- Job: one of two hinge barrels that join a folding foot plate to its axle.
- Datum: the axle's axis and the middle of the machine.
- Axle: 25.4 mm across. It turns in a fixed hinge tube that ends 69 mm either side of the middle.
- Foot plate: 6 mm steel. Its upper face lies 16 mm below the axis, and its sides are 194 mm from the middle.
- The axle must turn with the plate. It has one M6 tapped hole for each barrel, 174 mm left and 90 mm right of the middle. One part should serve both sides.
- Load: with the feet pressing high on the plate, the axle pulls each barrel away from the plate with 4.7 kN, more of it near the hinge tube.
- Indoors, near the floor, with sweat and dirt.
- 4,000 a year.

The axle and the plate fix the section: a 32 mm tube lies on the plate with its axis 16 mm up. With a 3 mm wall the bore is 26 mm, which gives the axle 0.6 mm of play. The bore is masked when the welded plate is powder-coated, so that this play stays.

The wall has to resist being pulled oval. Spread over the length, 4.7 kN is 38 N/mm, and 0.318 × 38 × 14.5 / (3² / 6) gives about 117 MPa. A 2 mm wall round the same bore would see some 250 MPa, more than S235 stands. The margin is needed, since the load crowds toward the hinge tube.

The barrel is 124 mm long. It fills the plate out to its side and leaves 1 mm to the hinge tube. One 6.6 mm hole, through one wall only and 20 mm from the left end, meets the axle's thread on both sides of the machine. So a single sawn and drilled part does for both.

The part in CadQuery (millimetres):

```python
"""Knuckle.

The origin is on the axle's axis, at the barrel's left end, and Z runs along the axis to the right.
The middle of the machine is at Z = 194 for the left barrel and at Z = -70 for the right one.
"""

import cadquery as cq

KNUCKLE_LENGTH = 124
KNUCKLE_D, KNUCKLE_WALL = 32, 3
KNUCKLE_SCREW = 20
KNUCKLE_SCREW_HOLE = 6.6


tube = (
    cq.Workplane("XY")
    .circle(KNUCKLE_D / 2)
    .circle(KNUCKLE_D / 2 - KNUCKLE_WALL)
    .extrude(KNUCKLE_LENGTH)
)

# The screw hole goes through the wall on the +X side only.
screw_hole = (
    cq.Workplane("YZ")
    .center(0, KNUCKLE_SCREW)
    .circle(KNUCKLE_SCREW_HOLE / 2)
    .extrude(KNUCKLE_D)
)

result = tube.cut(screw_hole)
```
